This mat insulates the left rear heater of a vacuum oven's chamber, the one that carries the temperature sensors. Datum: the heater's centre, u upward, v to the rear.

- Room: u ±180.5 mm, between the roof's and floor's mats; v from −62 mm, at a stiffening hoop, to +65 mm. An outer blanket lies 26 mm above the heater's back.
- Terminals at u ±131, v 0, with washers 9 mm across. Their leads run out to the nearer end.
- Two braces, 20 mm wide, at u ±70 slope down from the hoop and reach the heater at v −45. Their flat feet run on under the mat.
- Sensors lie within u −43 to +55 and v ±30. One is a bulb 60 mm long and 4 mm thick at u +38, pushed in from the rear after the mat is fitted, under a clip that reaches u +55 but only v ±12; the sensors' leads leave to the rear, one of them after a turn in front of its sensor.
- The heater runs at up to 300 °C, and hotter if its control fails.
- 1,000 a year.

Sensors that are fitted and serviced from behind need a way in, so the mat has a window open to its rear edge. It is 112 mm wide and 108 mm deep, which lets the long bulb slide in straight.

The window's inner corners have a 38 mm radius. Square ones would come within 2 mm of the notches for the braces, and the felt would tear there; rounded, they leave about 17 mm.

The mat is 361 × 124 mm and fills the space from the hoop to 3 mm short of the rear edge, and between the neighbouring mats. At 25 mm thick it comes flush with the hoop, so the outer blanket lies flat. Slots 16 mm wide run in from both ends to the terminals and let the leads out. The notches are 24 mm wide, 2 mm clear of each brace on either side.

Glass-fibre felt for 550 °C leaves a margin over a failed control. It is cut from the roll on a flat-bed table, which needs no die for 1,000 a year.

The part in CadQuery (millimetres):

```python
"""Windowed insulation."""

import math
import cadquery as cq

CHAMBER_H = 345
WALL = 3
OUTER_H = CHAMBER_H + 2 * WALL
RIB_W = 40
RIB_H = 30
HEATER_T = 4
HEATER_PITCH = 164
POST_PITCH = 262
SENSOR_PITCH = 38
BRACE_W = 20
BRACE_PITCH = 140
BRACE_CROWN = 44
BRACE_SLOPE = 60
BRACE_SPAN = BRACE_CROWN + 2 * (RIB_H - HEATER_T) / math.tan(math.radians(BRACE_SLOPE))
MAT_T = 25
MAT_PLAY = 2
MAT_W = HEATER_PITCH - RIB_W
SENSOR_WINDOW = (112, 108)
LEAD_HOLE = 16


def row(middle, pitch, count=2):
    return [middle + pitch * (k - (count - 1) / 2) for k in range(count)]


def wall_mat(length):
    """It lies on a heater, notched for the braces and clear of the terminals and their leads."""
    notches = (
        cq.Workplane("XY")
        .pushPoints([(x, -HEATER_PITCH / 2) for x in row(0, BRACE_PITCH)])
        .rect(BRACE_W + 2 * MAT_PLAY, BRACE_SPAN)
        .extrude(MAT_T)
        .edges("|Z")
        .fillet(MAT_PLAY)
    )
    return (
        cq.Workplane("XY")
        .box(length, MAT_W, MAT_T, centered=(True, True, False))
        .pushPoints([(x, 0) for x in row(0, length)])
        .slot2D(length - POST_PITCH + LEAD_HOLE, LEAD_HOLE)
        .cutBlind(MAT_T)
        .cut(notches)
    )


def make_side_insulation():
    return wall_mat(OUTER_H + 2 * (RIB_H - MAT_T))


window = (
    cq.Workplane("XY")
    .center(0, MAT_W / 2)
    .rect(SENSOR_WINDOW[0], 2 * SENSOR_WINDOW[1])
    .extrude(MAT_T)
    .edges("|Z")
    .fillet(SENSOR_PITCH)
)

result = make_side_insulation().cut(window)
```
